The main belt pulley of a pool robot turns in two bearings. This is the inner one, between the robot's side wall and the pulley.
- Seat in the wall: 32.3 mm bore, 5.5 mm deep, with a keyway 3 mm wide that reaches 17.2 mm from the axis.
- Journal: 28 mm, moulded in glass-filled PBT, 7 mm long from the pulley's flange, with a 0.6 mm bevel at its end.
- The pulley's flange turns 2 mm away from the wall's face.
- Load: allow 100 N from the belt with the drive stalled. Speed: 55 rpm, both ways.
- It runs in pool water with fine sand, without seals or grease, and must not turn in its seat.
- Needed: 30,000 a year.

At 55 rpm the journal slides at 0.08 m/s, and 100 N on 28 x 5.7 mm of contact is 0.6 MPa. That is easy work for a plain plastic bearing, so a ball bearing and its seals aren't worth having. Acetal runs better against filled PBT than PBT would on itself, but sand and the glass fibres will wear it, so its life is to be tested.

The bore is 28.3 mm, loose enough for moulding scatter and a little sand. Outside, the bush is 32.1 mm and slips into its seat instead of being pressed, so nothing squeezes the bore. A 2.7 mm key in the keyway stops it turning.

The flange is 39 mm across and 1.8 mm thick. It fills the 2 mm gap to the pulley with 0.2 mm of play, which takes side thrust and keeps the bush in its seat without a clip. The mouth of the bore is bevelled to guide the journal in.

The model, in build123d:

```python
"""Drive bush."""

import math
from build123d import *

DRAFT, SLIM = 1, 0.6  # degrees; DRAFT is the key's, SLIM only a default that this part never uses
BUSH_WALL = 2
BUSH_LONG = 5
BUSH_KEY = (3, 1.2)
DRIVE_JOURNAL_D = 28
PRESS = 0.08


def lean(height, draft=SLIM):
    return height * math.tan(math.radians(draft))


def figure(points, radius=0):
    """A flat face through the points; a pair of points in a list is an arc through the first to the second."""
    at, edges = points[0], []
    for step in [*points[1:], points[0]]:
        to = step[1] if isinstance(step, list) else step
        if to != at:
            edges.append(Edge.make_three_point_arc(at, step[0], to) if isinstance(step, list) else Edge.make_line(at, to))
        at = to
    face = Face(Wire(edges))
    face = face if face.normal_at().Z > 0 else Face(Wire([e.reversed() for e in edges[::-1]]))
    return face.fillet_2d(radius, face.vertices()) if radius else face


def oblong(us, vs, radius=0):
    return figure([(us[0], vs[0]), (us[1], vs[0]), (us[1], vs[1]), (us[0], vs[1])], radius)


def grown(face, by):
    """An outline of lines and arcs moved outward, edge for edge."""
    corners = face.outer_wire().order_edges()
    ends = [(e.position_at(0), e.position_at(0.5), e.position_at(1), e) for e in corners]
    turn = math.copysign(1, sum(a.cross(m).Z + m.cross(b).Z for a, m, b, _ in ends))
    out = lambda edge, t: edge.tangent_at(t).cross(Vector(0, 0, turn))
    mitre = lambda m, n: (m + n) * (by / (1 + m.dot(n)))
    moved = [tuple(a + mitre(out(corners[k - 1], 1), out(e, 0)))[:2] for k, (a, _, _, e) in enumerate(ends)]
    steps = [to if e.geom_type == GeomType.LINE else [tuple(m + out(e, 0.5) * by)[:2], to] for (_, m, _, e), to in zip(ends, moved[1:] + moved[:1])]
    return figure([moved[0], *steps])


def prism(face, axis, start, end, draft=0, to=None):
    """The face drawn out along an axis, narrowing by the draft or blending into a second face. Across X the face is (y, z), across Y (x, z)."""
    place = {"X": lambda v: Plane.YZ.offset(v), "Y": lambda v: Plane.XZ.offset(-v), "Z": lambda v: Plane.XY.offset(v)}[axis]
    if not draft and to is None:
        return Solid.extrude(place(start).location * face, place(end).origin - place(start).origin)
    to = to or grown(face, -lean(abs(end - start), draft))
    return Solid.make_loft([(place(v).location * f).outer_wire() for v, f in ((start, face), (end, to))], ruled=True)


def block(us, vs, axis, start, end, draft=0, radius=0):
    """A drafted pad, rib or pocket with a rectangular root."""
    (u0, u1), (v0, v1), k = sorted(us), sorted(vs), lean(abs(end - start), draft)
    tip = oblong((u0 + k, u1 - k), (v0 + k, v1 - k), radius and radius - k) if draft else None
    return prism(oblong((u0, u1), (v0, v1), radius), axis, start, end, to=tip)


def turned(profile):
    """The (radius, z) outline revolved about z."""
    return Solid.revolve(Plane.XZ.location * figure(profile), 360, Axis.Z)


journal = DRIVE_JOURNAL_D

bore, r, (wide, high) = journal / 2 + 0.15, journal / 2 + BUSH_WALL, BUSH_KEY
seat = r + PRESS / 2
with BuildPart() as bush:
    add(turned([(bore + 0.5, 1.8), (r + 3.5, 1.8), (r + 3.5, 0), (seat, 0), (seat, 0.6 - BUSH_LONG), (seat - 0.5, -BUSH_LONG - 0.4), (bore, -BUSH_LONG - 0.4), (bore + 0.06, 1.3)]))
    add(block((r - 1, r + high - 0.15), (0.15 - wide / 2, wide / 2 - 0.15), "Z", 0, 1 - BUSH_LONG, DRAFT))

result = bush.part
```
